We need the toothed wheel that drives a rubber track, one per side, 20 a year, with no money for a casting.

The track has a pitch of 72 mm, measured on its steel cords, which lie 10 mm behind its inner face. At every pitch there is a pocket 38 mm long, 23 mm wide and 15 mm deep. Guide horns stand either side of the centre line, 24 mm apart.

The wheel sits on a hub of 60 mm outside diameter. It gets 152 N·m at 89 rpm, with peaks of 338 N·m. At the rated figures each track must pull at least 1,015 N and the machine must reach 4 km/h. Stones and mud go through the mesh, so leave them a way out.

Speed and pull settle the tooth count. At 89 rpm, 4 km/h takes at least 11 teeth of 72 mm. A pull of 1,015 N from 152 N·m allows a pitch radius of 150 mm, or 13 teeth. Twelve leaves margin both ways: 137.5 mm radius, 4.6 km/h and 1,100 N.

The track's inner face rides on the rim, so the root radius is 137.5 − 10 = 127.5 mm. The teeth stand 13 mm high in 15 mm pockets and taper from about 28 mm at the rim to a rounded 14 mm tip, so they enter and leave freely.

Laser-cut 20 mm S355 plate gives the full form without tooling. It clears the horns by 2 mm on each side. At peak, one tooth alone carries 2,460 N × 13 mm on 2,580 mm³, only 12 MPa.

Six 56 mm holes let mud through and save weight. The 60.4 mm bore slips over the hub for welding.

The model, in CadQuery:

```python
"""Track sprocket."""

from math import pi
import cadquery as cq

TRACK_PITCH = 72
CORD_IN = 10
SPROCKET_TEETH = 12
SPROCKET_THICK = 20
TOOTH_HEIGHT = 13
SPROCKET_ROOT = SPROCKET_TEETH * TRACK_PITCH / (2 * pi) - CORD_IN
HUB_D = 60

root, tip = SPROCKET_ROOT, SPROCKET_ROOT + TOOTH_HEIGHT

tooth = (
    cq.Workplane("XY")
    .polyline([(root - 4, -16), (tip, -7), (tip, 7), (root - 4, 16)])
    .close()
    .extrude(SPROCKET_THICK)
    .edges("|Z and >X")
    .fillet(4)
)

sprocket = (
    cq.Workplane("XY")
    .circle(root)
    .circle((HUB_D + 0.4) / 2)
    .polarArray(78, 0, 360, 6)
    .circle(56 / 2)
    .extrude(SPROCKET_THICK)
)
for k in range(SPROCKET_TEETH):
    sprocket = sprocket.union(tooth.rotate((0, 0, 0), (0, 0, 1), 360 * k / SPROCKET_TEETH))

result = sprocket
```
